Hot refrigerant leaves a chiller's compressor through this pipe and goes to a tee beside the condenser. The compressor stands on rubber and rocks, at 58 Hz while running and further at each start and stop. The tee is held still.

Take the mouth of the compressor's stub as datum; it faces right. The tee's mouth is 33.4 mm to the right, 108 mm forward and 30 mm lower, and faces rearward. Both are sockets for 7.94 mm tube, 8 mm deep.

The side panel's louvres begin 77 mm to the right. The shelf's underside is 199 mm above, with wiring in its last 15 mm.

The gas is R134a at up to 20.7 bar and about 90 °C, and the joints must stay tight for years of continuous running. We build 1,500 machines a year, with one such pipe in each.

The two sockets are under 120 mm apart. A short pipe between them would be stiff, and each movement of the compressor would work its joints. So the pipe takes a detour: up 160 mm, across 50 mm and down 190 mm before it runs to the tee. That makes about 480 mm of tube to share the bending. I estimate 20 to 75 MPa for each millimetre of movement, the most at the tee when the compressor moves up or down, still to be tested.

The loop stands upright because the free room is above. Its top is 164 mm over the stub, below the wiring, and it lies in one plane, about 40 mm inside the louvres.

Copper brazes into both sockets. The wall is 0.7 mm, and pressure puts only 2.07 × 7.94 / 1.4 = 11.7 MPa in it.

A CNC bender makes the four bends, all at 15.9 mm radius, two diameters, so one tool serves. The shortest straight between bends is 18 mm, at the top of the loop, for the bender to grip.

The part in build123d (millimetres):

```python
"""Discharge line. The origin is on the floor, under the middle of the cabinet's rear; x points right, y forward, z up. The mouth of the compressor's stub is at (122, 287, 200)."""

from build123d import *

CUT = Mode.SUBTRACT
SKIN = 1.2
CLIP = 1.2
COIL_HALF = 149
LINE = (7.94, 0.7)
SOCKET = 8
STUB_X = 122
DISCHARGE_AT = (287, 200)
LOOP_X = COIL_HALF + SKIN + CLIP + LINE[0] / 2
HOT_TEE_Y = 410
HOT_TEE_Z = 170
TEE_L = 30
DISCHARGE_RUN = [(STUB_X - SOCKET, *DISCHARGE_AT), (LOOP_X, *DISCHARGE_AT), (LOOP_X, DISCHARGE_AT[0], 360), (LOOP_X, 337, 360), (LOOP_X, 337, HOT_TEE_Z), (LOOP_X, HOT_TEE_Y - TEE_L / 2 + SOCKET, HOT_TEE_Z)]
points = DISCHARGE_RUN
size = LINE
radius = 2 * LINE[0]

d, wall = size
with BuildPart() as pipe:
    with BuildLine():
        path = FilletPolyline(*points, radius=radius)
    with BuildSketch(Plane(points[0], z_dir=Vector(points[1]) - Vector(points[0]))):
        Circle(d / 2)
        Circle(d / 2 - wall, mode=CUT)
    sweep(path=path)

result = pipe.part
```
